Design the rod that carries the knee drive's force to the shin of a 70 kg walking robot. Measure sideways from the shin's mid-plane, outward positive.

- Upper end: a 20 mm crank pin in a fork with inner faces at 10 and 25.5 mm. The crank's hub face lies at 12 mm beside the rod and, with the leg fully extended, reaches 72.5 mm along it from the crank pin. The thigh's plate lies inward of the rod, with its face at 3 mm.
- Lower end: a parallel 20 mm pin, 170.95 mm away, in a slot with faces at ±17 mm. At full fold the lugs beside the slot begin 104.8 mm along the rod from the crank pin.
- Bushes: 20 × 23 × 15 mm, allowed 140 MPa moving; one above, two below.
- Knee pin: at full fold the line between the rod's pins passes 10.9 mm from the knee axis. The knee pin has a flat there, 2 mm from that axis, from 3 to 17 mm outward.

The force reaches 33 kN, push or pull, at both ends of travel, and 11 kN lasting. Indoor use; 2,000 a year.

The two pins' forks do not line up, so the rod must step sideways. Milling that step from a block would waste most of it. I cast it in 42CrMo4 and leave 1 mm on the machined faces.

The upper eye is 15 mm wide, with 0.25 mm free on each side. The lower is 33 mm wide, with 0.5 mm free, and holds two bushes. Both have a 15.5 mm radius, which leaves 4 mm round the 23 mm bores. The upper bush sees 33,000 / (20 × 15) = 110 MPa.

The shank is 16 mm wide, so at full fold 10.9 - 8 - 2 = 0.9 mm remains to the knee pin's flat. The lower shank runs from 4 to 16.5 mm outward, within the flat's length. The upper begins at 12.5 mm, clear of the crank's hub. They overlap for 24 mm, from 76 to 100 mm along the rod, between the crank's hub and the shin's lugs.

Direct stress in the 16 × 12.5 mm section is 165 MPa. The step adds bending. A force between the middles of the two eyes passes 8.7 mm from the middle of the upper shank where the step's radius begins. That is 33,000 × 8.7 = 287,000 N·mm, or 662 MPa on 16 × 12.75 mm, and about 825 MPa in all. The bushes hold the eyes partly square and take some of this off; how much is still to be tested, at 33 kN and for fatigue at 11 kN. The rod must be quenched and tempered after casting to about 40 HRC, for a yield point above 1,000 MPa.

The bending peaks at the step's upper corner and again where the lower shank's inward face meets the lower eye. There the force passes 8.3 mm from the middle of the lower shank: 33,000 × 8.3 = 274,000 N·mm, or 660 MPa on 16 × 12.5 mm, and about 825 MPa in all. A sharp inside corner would more than double that, to over 1,650 MPa. So both inside corners of the step and the one at the eye have a 3 mm radius. The lower eye is flat toward the shank, so that its radius runs straight across.

The radius still raises the stress by about half, to some 1,240 MPa in a thin skin. That is above 1,000 MPa unless the bushes take a fifth off, so the tests must look for cracks there.

The step's radii begin at 73 mm, 0.5 mm past the crank's hub, and end at 103 mm, 1.8 mm short of the shin's lugs. The one at the eye stays over 9 mm from the knee pin and the thigh's plate.

CAD program (CadQuery, mm):

```python
"""Knee rod. An investment casting that lies along x from the crank's pin; z is the distance outward from the shin's mid-plane. It steps in to a wide eye in the shin's slot."""

import math
import cadquery as cq

KNEE_DRIVE, KNEE_PIVOT = cq.Vector(6, 4, -153), cq.Vector(-12, 0, -323)  # from the top of the thigh
LEAD_IN = 0.4

KNEE_ROD = math.hypot(KNEE_DRIVE.x - KNEE_PIVOT.x, KNEE_DRIVE.z - KNEE_PIVOT.z)
KNEE_SLOT = 17
ROD_BUSH = 23
ROD_BUSH_LENGTH = 15
ROD_EYE = 15.5
ROD_SHANK = 16
ROD_STEP = (76, 100)  # along the knee rod
ROD_CORNER = 3  # radius in the inside corners of the step and at the lower eye, where the bending peaks
CRANK_CHEEK = 6
CRANK_DISC = 8
CRANK_SLOT = 21.5
CRANK_EYE_FACE = (CRANK_CHEEK + CRANK_SLOT - ROD_BUSH_LENGTH) / 2

face, near = KNEE_DRIVE.y + CRANK_EYE_FACE, KNEE_DRIVE.y + CRANK_DISC + 0.5
far, eye, (start, end), side, past = face + ROD_BUSH_LENGTH, KNEE_SLOT - 0.5, ROD_STEP, ROD_SHANK / 2, ROD_EYE + 0.5

# the step, seen from the side
step = (
    cq.Workplane("XZ")
    .moveTo(-past, near)
    .lineTo(start - ROD_CORNER, near)
    .tangentArcPoint((ROD_CORNER, -ROD_CORNER))
    .lineTo(start, 4)
    .lineTo(KNEE_ROD - ROD_EYE - ROD_CORNER, 4)
    .tangentArcPoint((ROD_CORNER, -ROD_CORNER))
    .lineTo(KNEE_ROD - ROD_EYE, -eye)
    .lineTo(KNEE_ROD + past, -eye)
    .lineTo(KNEE_ROD + past, eye)
    .lineTo(end + ROD_CORNER, eye)
    .tangentArcPoint((-ROD_CORNER, ROD_CORNER))
    .lineTo(end, far)
    .lineTo(-past, far)
    .close()
    .extrude(past, both=True)
)

# two eyes and the shank, with their inside corners rounded for the mill
part = (
    cq.Workplane("XY", origin=(0, 0, -30))
    .pushPoints([(0, 0), (KNEE_ROD, 0)])
    .circle(ROD_EYE)
    .extrude(60)
    .union(cq.Workplane("XY").box(KNEE_ROD, ROD_SHANK, 60, centered=(False, True, True)))
    .edges("|Z")
    .filter(lambda e: abs(abs(e.Center().y) - side) < 0.01)
    .fillet(12)
    .intersect(step)
    .union(cq.Workplane("XY", origin=(0, 0, face)).circle(ROD_EYE).extrude(ROD_BUSH_LENGTH))
)

# seats for the bushes, with a lead-in
result = (
    part.copyWorkplane(cq.Workplane("XY", origin=(0, 0, far)))
    .pushPoints([(0, 0)])
    .cskHole(ROD_BUSH, ROD_BUSH + 2 * LEAD_IN, 90)
    .copyWorkplane(cq.Workplane("XY", origin=(0, 0, eye)))
    .pushPoints([(KNEE_ROD, 0)])
    .cskHole(ROD_BUSH, ROD_BUSH + 2 * LEAD_IN, 90)
)
```
